- Closes a drive rack's case from below and behind, and supports the host's cable. Made 20 000 times a year.
- Datum: x from the case's middle, y back from the front face, z up from the underside.
- Cover: sides' inner faces x ±49.8, top's underside z 24.6, front lip ends at y 9.7. M3 screws come through its sides at y 36.7 and 104.3, z 5.6.
- Cover's collars, 3.8 across, stand 0.9 inward at y 25, 85, 115, z 4.5. The base goes in from below.
- Cover's tongue, x −46.5 to −31.5, steps up from y 10.1 to 11.5 and lies at z 0.8, to y 14.5.
- Inner cage: sits at z 0.8; M3 screws from below at x −7.5 and 20.5, y 30 and 112. It passes on 59 N along y.
- Cable plug: mouth at y 128.6, centre x 11.3, z 12.1. Cable hood: up to 43 wide, z 7.1 to 16.5.
- Cover's rear tab: front face y 129.7, x ±4.8, down to z 20.4.
- Warm air leaves at the rear.
- Earth runs from the cage through the M3 screws, which need bare countersinks and threads, to base, cover and host.

Floor, rear wall and two side flanges are one piece of 0.8 mm galvanised DX51D, stamped in a progressive die and painted, with its threads and countersinks masked.

The flanges are 10 mm high and lie against the cover's sides. Each has two tapped collars for the case screws. Three notches, open at the top, let the flange rise past the cover's collars. The floor starts at y 10, 0.3 mm behind the cover's lip, and has a notch 15.6 mm wide where the tongue steps up.

Four countersinks keep the cage's screws flush with the underside. They share the 59 N, about 15 N each.

The rear wall ends at y 129.6, just inside the cover's tab. A port 46 mm wide passes the cable's hood, and the sheet below it folds out as a shelf, 44 mm wide at z 7.1, that carries the hood to y 136.8. Fourteen slots above the port let air out; the cover's tab covers the upper part of two, about 8% of the slots' total area.

The model, in FreeCAD:

```python
"""Base. Floor and rear wall."""

import FreeCAD as App
import Part
from FreeCAD import Vector

W, L, H = 101.2, 129.6, 25.4  # external 3.5 inch bay
T = 0.8  # sheet of cover, base and cage, and their inner bend radius
BEND, RELIEF, CORNER_R, JOINT = 2 * T, 1, 0.4, 0.3  # outer bend radius, relief slits, punched corners, gap at seams
WING = 9.7
LAP_X = -39
LAP_W = 15
LAP_Y = (10.1, 11.5)
MOUNT_Y, MOUNT_Z = (25, 85, 115), 4.5  # M3 side holes of a 3.5 inch floppy bay
CASE_SCREW_Y, CASE_SCREW_Z, SINK_D, SINK_HOLE, COLLAR_H = (36.7, 104.3), 5.6, 5, 3.9, 0.9
BAY_X = 6.5
SHELF_Z, SHELF_END = 7.1, 136.8
SHELF_W, PORT_TOP, FLANGE_H, WALL_TOP = 44, 17, 10, 24.5
REAR_VENT, REAR_VENT_PITCH, REAR_VENT_COUNT = (4.4, 3), 5, 14
PORT_X = 4.8
FLOOR_SCREWS = [(x, y) for x in (-14, 14) for y in (30, 112)]

X, Y, Z = Vector(1, 0, 0), Vector(0, 1, 0), Vector(0, 0, 1)


def span(x, y, z):
    """A box between two values on each axis."""
    return Part.makeBox(x[1] - x[0], y[1] - y[0], z[1] - z[0], Vector(x[0], y[0], z[0]))


def edges(shape, along, towards=Vector(0, 0, 0)):
    """Edges parallel to an axis, those farthest in the given direction."""
    parallel = [
        e
        for e in shape.Edges
        if (e.Vertexes[-1].Point - e.Vertexes[0].Point).cross(along).Length < 1e-6
    ]
    farthest = max(e.CenterOfMass.dot(towards) for e in parallel)
    return [e for e in parallel if e.CenterOfMass.dot(towards) > farthest - 1e-6]


def folded(outer, inner, along, towards):
    """Bent sheet: what the inner box leaves of the outer one, with both rounded at the bends."""
    outer = outer.makeFillet(BEND, edges(outer, along, towards))
    return outer.cut(inner.makeFillet(T, edges(inner, along, towards)))


def slot(center, length, width, depth):
    """An upright slot with round ends, extruded by the vector depth."""
    up = Z * ((length - width) / 2)
    across = depth.cross(Z).normalize() * (width / 2)
    tip = Z * (length / 2)
    a, b = center + up + across, center + up - across
    c, d = center - up - across, center - up + across
    outline = Part.Wire([
        Part.Arc(a, center + tip, b).toShape(),
        Part.LineSegment(b, c).toShape(),
        Part.Arc(c, center - tip, d).toShape(),
        Part.LineSegment(d, a).toShape(),
    ])
    return Part.Face(outline).extrude(depth)


side, port_x = W / 2 - T, BAY_X + PORT_X
flat, shelf = side - BEND, (port_x - SHELF_W / 2, port_x + SHELF_W / 2)

# floor with its side flanges
floor_y = (WING + JOINT, L - BEND - RELIEF)
base = folded(
    span((-side, side), floor_y, (0, FLANGE_H)),
    span((T - side, side - T), floor_y, (T, FLANGE_H)),
    Y,
    -Z,
)

# notches pass the cover's collars
notches = [
    slot(Vector(-W / 2, y, MOUNT_Z + FLANGE_H / 2), FLANGE_H + 4.6, 4.6, X * W) for y in MOUNT_Y
]
base = base.cut(notches)

# room for the joggle of the cover's lap
lap_end = LAP_Y[1] + JOINT
lap_room = span(
    (LAP_X - LAP_W / 2 - JOINT, LAP_X + LAP_W / 2 + JOINT), (lap_end - WING, lap_end), (0, T)
)
base = base.cut(lap_room.makeFillet(CORNER_R, edges(lap_room, Z)))

# rear wall
wall = folded(
    span((-flat, flat), (L - 5, L), (0, WALL_TOP)),
    span((-flat, flat), (L - 5, L - T), (T, WALL_TOP)),
    X,
    Y - Z,
)
wall_sides = span((-side + 0.2, side - 0.2), (L - T, L), (BEND + RELIEF, H - BEND))
base = base.fuse(wall).fuse(wall_sides).removeSplitter()

# port opening and vents
port = span(
    (shelf[0] - RELIEF, shelf[1] + RELIEF), (L - T, L), (SHELF_Z - BEND - T / 2, PORT_TOP)
)
vents = [
    slot(
        Vector(
            port_x + (i - (REAR_VENT_COUNT - 1) / 2) * REAR_VENT_PITCH,
            L,
            (PORT_TOP + WALL_TOP) / 2,
        ),
        *REAR_VENT,
        Y * -T,
    )
    for i in range(REAR_VENT_COUNT)
]
base = base.cut(port.makeFillet(CORNER_R, edges(port, Y))).cut(vents)

# shelf under the port
port_shelf = folded(
    span(shelf, (L - T, SHELF_END), (3, SHELF_Z)),
    span(shelf, (L, SHELF_END), (3, SHELF_Z - T)),
    X,
    Z - Y,
)
base = base.fuse(port_shelf.makeFillet(1, edges(port_shelf, Z, Y))).removeSplitter()

# extruded collars, standing on the side flanges
collars = [
    Part.makeCylinder(3 / 2 + T / 2, COLLAR_H, Vector(side - T - COLLAR_H, y, CASE_SCREW_Z), X)
    for y in CASE_SCREW_Y
]
collars += [collar.mirror(Vector(0, 0, 0), X) for collar in collars]
case_holes = [
    Part.makeCylinder(1.5, W, Vector(-W / 2, y, CASE_SCREW_Z), X) for y in CASE_SCREW_Y
]
base = base.multiFuse(collars).cut(case_holes)

# floor screws, sunk from below
for x, y in FLOOR_SCREWS:
    position = Vector(BAY_X + x, y, 0)
    base = base.cut(Part.makeCylinder(SINK_HOLE / 2, FLANGE_H, position))
    base = base.cut(Part.makeCone(SINK_D / 2, 0, SINK_D / 2, position))

result = base.removeSplitter()
Part.show(result)
```
